A hook-and-loop strap holds the battery to a small drone's nose. Something must stop the strap from creeping along the smooth printed plastic under it. Sometimes a second battery, 35 mm wide, is strapped on top for carrying, and it must not slide either.

Datum: middle of the craft, x across, y to the tail.

- Flat seat: x ±22. It ends at y -34 behind. In front is a window whose edge bows from y -86.6 on the centreline to y -85 at x ±18.
- Strap: 20 mm wide, crossing at y -72.
- The strap may be raised by 2 mm at most above the seat.
- Outdoor use, in sun and dry weather.
- Held without screws.
- Quantity: five a year.

Friction under a strap calls for rubber, and EPDM stands sunlight. The pad is 1.5 mm thick, within the 2 mm allowed under the strap, and is glued down.

It is 38 mm wide, 3 mm inside the seat on each side, so its edges don't hang over. It runs from y -85.7 to -34.5. The strap, from y -82 to -62, crosses inside its ends, but with little to spare in front: 3.7 mm on the centreline and about 2 mm near the corners. Behind the strap 27.5 mm are left. The pad's whole length, 51 mm, also seats a battery on top. The front edge bows too, to stay about 1 mm behind the window.

Two sets of grooves cross at right angles, 2.2 and 4.4 mm apart. They give the strap edges to bite on. They are 0.4 wide and only 0.3 deep, which leaves 1.2 mm of rubber. The laser engraves them and then cuts the outline, with no die to pay for.

The part in CadQuery (millimetres):

```python
"""Grip pad."""

import math
import cadquery as cq

GRIP_W, GRIP_T, GRIP_REAR, GRIP_FRONT, GRIP_BOW = 38, 1.5, -34.5, -86, 2
GRIP_GROOVES = [(35, 2.2), (-55, 4.4)]  # slant and pitch of the tread
GROOVE_W, GROOVE_DEPTH = 0.4, 0.3


def grip_outline():
    return (
        cq.Sketch()
        .polygon([
            (0, GRIP_FRONT),
            (GRIP_W / 2, GRIP_FRONT + GRIP_BOW),
            (GRIP_W / 2, GRIP_REAR),
            (-GRIP_W / 2, GRIP_REAR),
            (-GRIP_W / 2, GRIP_FRONT + GRIP_BOW),
            (0, GRIP_FRONT),
        ])
        .vertices(">>Y[1]").fillet(3).reset()
        .vertices(">Y").fillet(5).reset()
        .vertices("<Y").fillet(60).reset()
    )


def grip_grooves(slant, pitch):
    """The parallel grooves of one slant of the tread, which run out past the pad."""
    middle, reach = (GRIP_REAR + GRIP_FRONT) / 2, math.hypot(GRIP_W, GRIP_REAR - GRIP_FRONT) / 2
    count = 2 * int((reach - 4) / pitch) + 1
    return (
        cq.Workplane("XY", origin=(0, middle, GRIP_T))
        .transformed(rotate=(0, 0, slant))
        .rarray(1, pitch, 1, count)
        .rect(2 * reach, GROOVE_W)
        .extrude(-GROOVE_DEPTH)
    )


pad = cq.Workplane("XY").placeSketch(grip_outline()).extrude(GRIP_T)
for slant, pitch in GRIP_GROOVES:
    pad = pad.cut(grip_grooves(slant, pitch))

result = pad
```
